Design the piece that stands between two back-to-back servos in a toy-sized robot's torso. It sets their lids 4 mm apart and carries a circuit board's carrier in front and a cell holder behind.

Heights are measured down from the inner face of the channel that covers the servos. That channel is 20.2 mm wide inside, and its flanges end at 11.5 mm. Carrier and holder lie flat against the channel's outside, in planes 22.2 mm apart, and need the same support below it. Both are held on the centreline by M2 screws at 8.55 and 32.55 mm. The screws reach at most 5 mm in from those planes.

The servos' sides press on carrier and holder through foam, near the lower screws, with up to 14 N per servo at stall. The robot gets dropped. Yearly need: 500.

The gap sets the thickness, so this is a flat profile laser-cut from 4 mm 6061-T6 sheet, with both servo lids stopping on its faces. A folded bracket would have no solid edge to tap.

The neck is 19.95 mm wide, 0.25 mm less than the channel's inside, and stands against its web. Below the flanges the width steps out to 22.2 mm, flush with the channel, so carrier and holder seat on one plane each. The shoulder stops 0.5 mm short of the flanges, so that the neck's top sets the height.

Four M2 holes, 6 mm deep, are drilled and tapped into the edges in a jig, two a side and 24 mm apart. In a 4 mm edge they leave 1 mm of metal either side of the thread. The plate runs 4 mm past the lower holes, which take most of the servos' push. Corners at top and bottom are chamfered 1 mm; the top pair eases the neck into the channel.

The part in build123d (millimetres):

```python
"""Spine. Its neck stands in the top channel, against the web. Both hip servos stop on it with their lids, and base plate and cell holder seat on its edges"""

from build123d import *

CHANNEL_W, CHANNEL_H, WALL = 7 / 8 * IN, 1 / 2 * IN, 1.2  # stock channel
SEAT_W = 20.2  # caps and top are milled out to this, for a standard servo of up to 20 wide
WEB_HOLE_PITCH = 19
AXIS_PITCH = 2 * WEB_HOLE_PITCH  # hip to ankle
SERVO_L = 40.5
SHAFT_END = 10.2
MOTOR_END = SERVO_L - SHAFT_END
SPINE_T, SPINE_FOOT, SPINE_PLAY, SPINE_RELIEF, SPINE_CHAMFER = 4, 4, 0.25, 0.5, 1
M2 = 2
SPINE_HOLE_L = 6
SPINE_HOLE_PITCH = 24
HOLDER_W = 45.5
TOP_TAPE_T = 2.5
ANKLE_Z = CHANNEL_H + MOTOR_END
HIP_Z = ANKLE_Z + AXIS_PITCH
TOP_Z = HIP_Z + MOTOR_END + TOP_TAPE_T + WALL
HOLDER_Z = TOP_Z + 1 - HOLDER_W / 2  # high on the back, so that the ankle leads swing clear under it
LEFT, RIGHT = SIDES = (-1, 1)


def row(count, pitch):
    """Evenly spaced places about 0."""
    return [(i - (count - 1) / 2) * pitch for i in range(count)]


LOWER_SCREW_Z, UPPER_SCREW_Z = SPINE_SCREWS = [HOLDER_Z + z for z in row(2, SPINE_HOLE_PITCH)]
SPINE_LEVELS = [(LOWER_SCREW_Z - HOLDER_Z, CHANNEL_W), (UPPER_SCREW_Z - HOLDER_Z, SEAT_W - SPINE_PLAY)]


def spine_outline():
    """Corners of the spine, anticlockwise: x runs from front to back, y up from the middle between its screws."""
    (lower, wide), (_, narrow) = SPINE_LEVELS
    bottom, shoulder, top = lower - SPINE_FOOT, TOP_Z - CHANNEL_H - SPINE_RELIEF - HOLDER_Z, TOP_Z - WALL - HOLDER_Z
    half = [(wide / 2 - SPINE_CHAMFER, bottom), (wide / 2, bottom + SPINE_CHAMFER), (wide / 2, shoulder), (narrow / 2, shoulder),
            (narrow / 2, top - SPINE_CHAMFER), (narrow / 2 - SPINE_CHAMFER, top)]
    return half + [(-x, y) for x, y in reversed(half)]


with BuildPart() as spine:
    with BuildSketch():
        Polygon(*spine_outline(), align=None)
    extrude(amount=SPINE_T)
    with Locations([Plane((side * width / 2, y, SPINE_T / 2), z_dir=(side, 0, 0)) for y, width in SPINE_LEVELS for side in SIDES]):
        Hole(M2 / 2, SPINE_HOLE_L)

result = spine.part
```
